We need a bumper and landing foot for the motor end of a quadcopter's arm. Datum: motor axis, arm underside, x outboard.

The arm is 6 mm thick. Its tip has corners (-21, -8.8), (-13, -13), (-2, -19), (12, -22.5), (21.5, -6), (30, 13.5), (24.5, 21), (9, 17), (-2, 19), (-13, 13), (-21, 8.8), and windows (7, -1.5), (15.5, -7), (17.5, 0), (15.5, 7), (7, 1.5); (-1.5, 7), (1.5, 7), (6, 14.5), (0, 15.5), (-6, 14.5); (-1.5, -7), (1.5, -7), (6.5, -15.5), (0, -16), (-6, -14.5). Its corners are rounded: 3 mm round the tip, 6 mm at x = -21, 1.3 mm in the windows.

Four M3 motor screws on a 19 mm circle, at 45°, come from below and must stay tight. Keep the shaft screw reachable. The rotor turns 8 mm above the arm. A lead cover starts at x = -21.5. The belly hangs 8.5 mm below the arm and must clear the ground. Worst landing: 97 N on one guard. Outdoors; 4,000 a year.

A shoe of TPU wraps the tip and takes the knocks. Its pocket follows the arm with 0.15 mm play. The walls are 1.5 to 1.9 mm thick and rise 1.5 mm above the arm, well under the rotor. The back is cut off at x = -17, clear of the lead cover.

Three feet reach 13 mm below the arm, so the belly clears flat ground by 4.5 mm. They stand apart round the motor, one of them out on the horn, so the tip can't rock. Each narrows to half its size at the sole. Together the soles cover about 50 mm², so 97 N presses with about 2 MPa, and the feet squash instead of cracking.

The motor screws would loosen on soft plastic. The 2 mm floor has 4.4 mm holes for pressed-in metal sleeves as long as the floor is thick, and the screws clamp on those. The floor repeats the arm's windows, 0.5 mm smaller all round, and has an 8 mm hole for the shaft screw. Outer walls have 1.5° of draft, the pocket 1°.

CAD program (FreeCAD, mm):

```python
"""Arm guard A."""

import math

import FreeCAD as App
import Part
from FreeCAD import Vector

MAIN_Z = 10.5
MAIN_T = 2.5
ARM_T = 6
ARM_Z = MAIN_Z + MAIN_T
ARM_TIP = [(-13, -13), (-2, -19), (12, -22.5), (21.5, -6), (30, 13.5), (24.5, 21), (9, 17), (-2, 19), (-13, 13)]
ARM_WINDOWS = [[(7, -1.5), (15.5, -7), (17.5, 0), (15.5, 7), (7, 1.5)], [(-1.5, 7), (1.5, 7), (6, 14.5), (0, 15.5), (-6, 14.5)],
               [(-1.5, -7), (1.5, -7), (6.5, -15.5), (0, -16), (-6, -14.5)]]
FRONT_SHANK = [(21, 8.8), (31, 6.4), (80, 6.6), (100, 8), (160, 8)]  # distance from the motor, half width
MOTOR_PCD, SHAFT_ROOM_D = 19, 8  # motor face: four M3 on a 19 mm circle
SLEEVE_L = 2
SLEEVE_SEAT = 4.4
GUARD_FLOOR, GUARD_RIM, GUARD_RISE, GUARD_PLAY, GUARD_BACK = SLEEVE_L, 2, 1.5, 0.15, -17
GUARD_FEET = [(122, 17.5, 17), (-115, 17.5, 15), (38, 25.5, 10)]  # angle, radius, width
FOOT_T = 5


def polar(radius, angle):
    return radius * math.cos(math.radians(angle)), radius * math.sin(math.radians(angle))


def anticlockwise(points):
    area = sum(a[0] * b[1] - b[0] * a[1] for a, b in zip(points, [*points[1:], points[0]]))
    return list(points) if area > 0 else list(points)[::-1]


def inset(points, by):
    """The polygon with every side moved inward."""
    points, moved = anticlockwise(points), []
    for k, point in enumerate(points):
        before, here, after = (Vector(*p, 0) for p in (points[k - 1], point, points[(k + 1) % len(points)]))
        first, second = (Vector(0, 0, 1).cross(side.normalize()) for side in (here - before, after - here))
        corner = here + (first + second) * (by / (1 + first.dot(second)))
        moved.append((corner.x, corner.y))
    return moved


def outline(points, radius, z=0, shrink=0):
    """A polygon with rounded corners at height z, moved inward by shrink after rounding."""
    corners = [Vector(x, y, z) for x, y in inset(points, shrink)]
    arcs = []
    for k, here in enumerate(corners):
        first = (here - corners[k - 1]).normalize()
        second = (corners[(k + 1) % len(corners)] - here).normalize()
        turn = math.atan2(first.cross(second).z, first.dot(second))
        # an inward corner's radius grows as the outline shrinks
        size = radius - shrink if turn > 0 else radius + shrink
        half = abs(turn) / 2
        reach = size * math.tan(half)
        middle = here + (second - first).normalize() * (size / math.cos(half) - size)
        arcs.append((here - first * reach, middle, here + second * reach))
    edges = []
    for k, (start, middle, end) in enumerate(arcs):
        edges.append(Part.Arc(start, middle, end).toShape())
        edges.append(Part.LineSegment(end, arcs[(k + 1) % len(arcs)][0]).toShape())
    return Part.Wire(edges)


def tapered(points, radius, z, height, taper):
    """A rounded polygon extruded from z by height, narrowing by the taper angle."""
    shrink = abs(height) * math.tan(math.radians(taper))
    return Part.makeLoft([outline(points, radius, z), outline(points, radius, z + height, shrink)], True, True)


def rectangle(x, y, length, height):
    return [(x - length / 2, y - height / 2), (x + length / 2, y - height / 2), (x + length / 2, y + height / 2), (x - length / 2, y + height / 2)]


MOTOR_HOLES = [polar(MOTOR_PCD / 2, 45 + 90 * k) for k in range(4)]


def make_arm_guard_a():
    """For the front right and rear left arms; z = 0 is the arm's underside."""
    tip = [(-FRONT_SHANK[0][0], -FRONT_SHANK[0][1]), *ARM_TIP, (-FRONT_SHANK[0][0], FRONT_SHANK[0][1])]
    edge, wall = inset(tip, -GUARD_RIM), ARM_T + GUARD_RISE
    guard = tapered(edge, 4, 0, wall, 1.5)
    guard = guard.fuse(tapered(edge, 4, 0, -GUARD_FLOOR, 12)).removeSplitter()

    mouth = inset(tip, -GUARD_PLAY - wall * math.tan(math.radians(1)))
    guard = guard.cut(tapered(mouth, 3, wall, -wall, 1))

    back = [(GUARD_BACK, 0), (GUARD_BACK + 2, wall), (-30, wall), (-30, -GUARD_FLOOR), (GUARD_BACK + 0.5, -GUARD_FLOOR)]
    profile = Part.makePolygon([Vector(x, -30, z) for x, z in [*back, back[0]]])
    guard = guard.cut(Part.Face(profile).extrude(Vector(0, 60, 0)))

    feet = []
    for angle, radius, width in GUARD_FEET:
        root = outline(rectangle(radius - 1, 0, FOOT_T, width), 1.5, -GUARD_FLOOR)
        sole = outline(rectangle(radius, 0, FOOT_T / 2, width / 2), 1, -ARM_Z)
        foot = Part.makeLoft([root, sole], True, True)
        feet.append(foot.rotated(Vector(0, 0, 0), Vector(0, 0, 1), angle))
    guard = guard.fuse(feet).removeSplitter()

    for window in ARM_WINDOWS:
        opening = Part.Face(outline(inset(window, 0.5), 0.8, -GUARD_FLOOR))
        guard = guard.cut(opening.extrude(Vector(0, 0, GUARD_FLOOR)))
    for x, y in MOTOR_HOLES:
        guard = guard.cut(Part.makeCylinder(SLEEVE_SEAT / 2, ARM_Z + wall, Vector(x, y, -ARM_Z)))
    guard = guard.cut(Part.makeCylinder(SHAFT_ROOM_D / 2, ARM_Z + wall, Vector(0, 0, -ARM_Z)))
    return guard.removeSplitter()


result = make_arm_guard_a()
Part.show(result)
```
